- Gives a hoist's hook or wire loop a hold on a welded compressor capsule while it is handled in the shop.
- It stands upright on the capsule's domed steel top, 34 mm off the capsule's axis. The dome is 5 mm thick there, and has an 8.1 mm hole.
- Lifting load: the capsule weighs about 24 kg by estimate, so 24 x 9.81 = 235 N. It hangs askew, because the stud is off its axis; take the pull as up to 10° from the stud's own axis.
- In service the capsule holds helium and oil at up to 24 bar, and the joint must stay tight for life.
- The loop must not slip off when the load swings.
- 400 a year.

A plain bar does this job, with a cross hole for a sling, since a groove alone does not hold one safely. The stud is a 56 mm length of 8 mm S355 bar, faced and grooved on a lathe, and then drilled across. S355 welds well to the steel dome, and one weld both carries the load and seals the hole.

The groove is 3 wide and 6 across, under a head 3 thick. Its shoulders, 1 high, hold only a noose that stays taut. A loop wide enough to go over the 8 mm head can lift off again when it goes slack, and a hoist's hook does not fit the groove, so a groove alone could drop the capsule. The load therefore hangs from a 4 mm cross hole through the shank, its centre 6 below the groove and its edges rounded to 0.5. The bare end of a 3 mm wire sling goes through that hole, and a pressed ferrule closes the sling there. It cannot slip off, and the hook takes it. The hole lies about square to the line from the capsule's axis to the stud, so that the sling swings freely as the capsule tilts. The hole leaves 19 mm² of the bar, which the pull loads with 235 / 19 = 12 MPa.

The stud goes right through the dome and stands about 49 above it. The hole's centre is then some 37 above the weld, so a slanting pull also bends the stud: 235 N x sin 10° x 37 mm = 1.5 N m. In an 8 mm bar that is 30 MPa, and the straight pull adds 5. The neck lies above the hole and carries none of the load. S355 yields at about 355 MPa.

Gas at 24 bar pushes the stud outward with only 2.4 x 50 = 120 N. Both ends have a 0.5 chamfer.

The part in CadQuery (millimetres):

```python
"""Lifting stud, upright on its own axis, with its foot on z = 0.

The dome's outer face lies at about z = 7. LIFTING_Z gives the heights of foot and top above the floor on which the cabinet stands.
"""

import cadquery as cq

LIFTING_D = 8
LIFTING_Z = (411, 467)
LIFTING_NECK = (6, 3)
LIFTING_HEAD = 3
LIFTING_HOLE = (4, 6)  # across, and how far its centre lies below the groove
EDGE = 0.5

neck_d, neck_length = LIFTING_NECK
hole_d, hole_drop = LIFTING_HOLE
shank_length = LIFTING_Z[1] - LIFTING_Z[0] - neck_length - LIFTING_HEAD

# Takes the sling. It lies along y, about square to the line from the capsule's axis.
cross_hole = (
    cq.Workplane("XZ", origin=(0, 0, shank_length - hole_drop))
    .circle(hole_d / 2)
    .extrude(LIFTING_D, both=True)
)

result = (
    cq.Workplane("XY")
    .circle(LIFTING_D / 2)
    .extrude(shank_length)
    .faces(">Z")
    .workplane()
    .circle(neck_d / 2)
    .extrude(neck_length)
    .faces(">Z")
    .workplane()
    .circle(LIFTING_D / 2)
    .extrude(LIFTING_HEAD)
    .faces("<Z or >Z")
    .edges()
    .chamfer(EDGE)
    .cut(cross_hole)
    .edges("%BSPLINE")  # the hole's two mouths
    .fillet(EDGE)
)
```
